- Covers the soldered back of a round payload connector under a drone.
- Datum: the top of the plate that the connector is screwed to, on its axis; heights go up, mm.
- Connector: 54 across, 13 high. Wires are soldered on top, in the middle. Two M2 threads, 5.5 deep, at 19 either side of the axis.
- A 4.1 mm cable leaves upward on the axis, through a rubber grommet for a 6 mm hole in a 1.5 mm panel.
- Four standoffs leave a free radius of 32. A bracket passes 38 above, and the cable must bend below or through it.
- Sealant will lie round the foot and in the grommet.
- Spray and rain from every side.
- Two per aircraft, 40,000 a year.

A round cup over the connector is enough, moulded in PC-ABS with 1.6 mm walls. Outside it is 58.4 mm across at the foot, which keeps nearly 3 mm from the standoffs. Inside it clears the connector by about 0.3 to 0.6 mm, so it centres itself. The wall stops 0.3 mm above the plate and leaves a seam for the sealant.

The top stands at 25 mm. That gives the soldered wires about 10 mm to spread, and the cable 13 mm above the cap before it meets the bracket. A 6 mm hole on the axis takes the grommet.

The screws have to reach threads 12 mm below the top. Two hollow bosses run down to the connector's face, and short M2 screws sit at their bottoms on 1.6 mm floors. They clamp the cap directly on the connector, so tightening doesn't bend its top. But the wells open upward and can hold rain 10 mm deep over their floors, and a dry 2 mm screw leaves a gap of 0.25 mm all round in its 2.5 mm hole. Water that creeps under the head and through that gap can reach the soldered wires. So each screw goes in with a bead of sealant under its head, all the way round, and gets a fresh one whenever the cap has been off. The slight taper and rounded shoulder let it leave the mould.

The model, in build123d:

```python
"""Port cap."""

import math
from build123d import *

def tan(degrees):
    return math.tan(math.radians(degrees))


UP = (0, 0, 1)
DOWN = (0, 0, -1)
WALL = 1.6
CLEAR_D = 2.5
WELL_D = 4.8
LEAD_GROMMET = (6, 4, 1.5, 9, 1.5)
CAP_SCREWS = [(19, 0), (-19, 0)]


def rounded_corners(points, z, inset):
    """For each corner of an outline drawn in by inset: the corner, its radius, and its arc's start, middle and end."""
    spots, runs = [Vector(p[0], p[1], z) for p in points], []
    for k, spot in enumerate(spots):
        a, b = (spot - spots[k - 1]).normalized(), (spots[(k + 1) % len(spots)] - spot).normalized()
        turn = math.atan2(a.cross(b).Z, a.dot(b))
        inward = Vector(-a.Y - b.Y, a.X + b.X).normalized()
        corner = spot + inward * (inset / math.cos(turn / 2))
        r = max(points[k][2] - inset * math.copysign(1, turn), 0.3) if points[k][2:] and points[k][2] else 0
        lead, sag = r * abs(math.tan(turn / 2)), math.copysign(r / math.cos(turn / 2) - r, turn)
        runs.append((corner, r, corner - a * lead, corner + inward * sag, corner + b * lead))
    return runs


def outline(points, z=0, inset=0, plane=Plane.XY):
    """A face from an anticlockwise list of (x, y) or (x, y, corner radius), drawn in by inset."""
    runs, edges = rounded_corners(points, z, inset), []
    for k, (_, r, start, middle, end) in enumerate(runs):
        edges.append(Edge.make_line(runs[k - 1][-1], start))
        if r:
            edges.append(Edge.make_three_point_arc(start, middle, end))
    return plane * Face(Wire(edges))


def half(*points):
    """A half section (radius, z), to be revolved about z."""
    return outline(points, plane=Plane.XZ)


def post(at, along, d, length, draft=0.5):
    """A boss or core pin that starts at its root and is d across at its tip."""
    plane = Plane(at, z_dir=along)
    if not draft:
        return Solid.make_cylinder(d / 2, length, plane)
    return Solid.make_cone(d / 2 + length * tan(draft), d / 2, length, plane)


def rod(at, along, d, length):
    return post(at, along, d, length, 0)


def cut(shapes):
    add(shapes, mode=Mode.SUBTRACT)


def screw_wells(points, face, tip):
    """Hollow bosses along z that sink the screws' heads under the outer face."""
    way, depth = (UP if tip > face else DOWN), abs(tip - face)
    add([post((x, y, face + 0.5 * way[2]), way, WELL_D + 2.4, depth - 0.5) for x, y in points])
    cut([post((x, y, face), way, WELL_D, depth - WALL) + rod((x, y, face), way, CLEAR_D, depth) for x, y in points])


CAP_H, PORT_H = 25, 13


def cap_section(wall=0):
    return half((0, 0.3), (29.2 - wall, 0.3), (28.8 - wall, 18 - 0.4 * wall, 3), (24.5 - 0.4 * wall, CAP_H - wall, 3), (0, CAP_H - wall))


with BuildPart() as cap:
    revolve(cap_section(), Axis.Z)
    revolve(cap_section(WALL), Axis.Z, mode=Mode.SUBTRACT)
    screw_wells(CAP_SCREWS, CAP_H, PORT_H)  # they hold rain: each screw goes in with sealant under its head
    cut(rod((0, 0, CAP_H), DOWN, LEAD_GROMMET[0], WALL))

result = cap.part
```
